A carriage is guided along a 3,980 mm aluminium beam by rollers in a groove, and the groove's walls need protection from them. The groove is 28 mm wide and 13 mm deep, with a 1 mm radius in one corner of its floor. The rollers are 22 mm across and 10 mm wide, and run between 1 and 11 mm from the groove's mouth. Each bears on one wall with up to about 350 N and must stay clear of the other, where it would be turned backwards. Both walls are covered, on two beams per machine, so 320 pieces are needed a year.

Hard steel has to lie between the rollers and the soft aluminium. Hard-rolled 301 strip comes with the hardness and surface I want, does not rust and needs no finish, so the only work is cutting it to 3,980 mm.

Thickness follows from the groove. With 2 mm strips and 0.1 mm of glue on both walls, 28 - 4.2 = 23.8 mm remain, and a 22 mm roller that bears on one side stays about 1.8 mm off the other. With 3 mm strips only 21.8 mm would remain, and the roller would not go in. The strip is 12 mm high and starts at the groove's mouth. It covers the roller's track with 1 mm to spare on each side, and stops 1 mm short of the floor, clear of the radius. Bonding avoids screw heads in the track.

CAD program (build123d, mm):

```python
"""Beam liner."""

import math
from functools import cache
from build123d import *

TRACK_T = 2
LINER_W = 12
BRIDGE_LENGTH = 4000
BRIDGE_PLATE_T = 10
WAYS = {"+x": (1, 0, 0), "-x": (-1, 0, 0), "+y": (0, 1, 0), "-y": (0, -1, 0), "+z": (0, 0, 1), "-z": (0, 0, -1)}


def both(size, middle=0):
    return (middle - size, middle + size)


def rounded_path(points, closed):
    """Lines through the points; a point (a, b, radius) is rounded."""
    flat, ends = [Vector(p[0], p[1]) for p in points], []
    for k, p in enumerate(points):
        here = flat[k]
        if len(p) < 3 or not p[2]:
            ends.append((here, None, here))
            continue
        back, on = (flat[k - 1] - here).normalized(), (flat[(k + 1) % len(flat)] - here).normalized()
        half = math.radians(back.get_angle(on)) / 2
        reach = p[2] / math.tan(half)
        ends.append((here + back * reach, here + (back + on).normalized() * (p[2] / math.sin(half) - p[2]), here + on * reach))
    edges = []
    for k, (start, middle, end) in enumerate(ends):
        if middle is not None:
            edges.append(Edge.make_three_point_arc(start, middle, end))
        following = ends[(k + 1) % len(ends)][0]
        if (closed or k < len(ends) - 1) and (following - end).length > 1e-6:
            edges.append(Edge.make_line(end, following))
    return Wire(edges)


def outline(points, *voids):
    face = Face(rounded_path(points, True), [v if isinstance(v, Wire) else rounded_path(v, True) for v in voids])
    return face if face.normal_at().Z > 0 else -face


def frame_of(first, second, radius=0):
    """The corners of a rectangle."""
    return [(first[0], second[0], radius), (first[1], second[0], radius), (first[1], second[1], radius), (first[0], second[1], radius)]


def prism(axis, span, section, mode=Mode.ADD, taper=0):
    """Extrudes a section, given in the two other coordinates, from one end of span to the other."""
    face = section if isinstance(section, Face) else outline(section)
    plane = {"x": Plane.YZ.offset(span[0]), "y": Plane.XZ.offset(-span[0]), "z": Plane.XY.offset(span[0])}[axis]
    way, face = Vector(WAYS["+" + axis]) * math.copysign(1, span[1] - span[0]), plane * face
    return extrude(face if face.normal_at().dot(way) > 0 else -face, abs(span[1] - span[0]), taper=taper, mode=mode)


BEAM_END = BRIDGE_LENGTH / 2 - BRIDGE_PLATE_T


def steel_strip(axis, half_length, width, height):
    with BuildPart() as part:
        prism(axis, both(half_length), frame_of(both(width / 2), (0, height)))
    return part.part


@cache
def make_beam_liner():
    return steel_strip("x", BEAM_END, TRACK_T, LINER_W)


result = make_beam_liner()
```
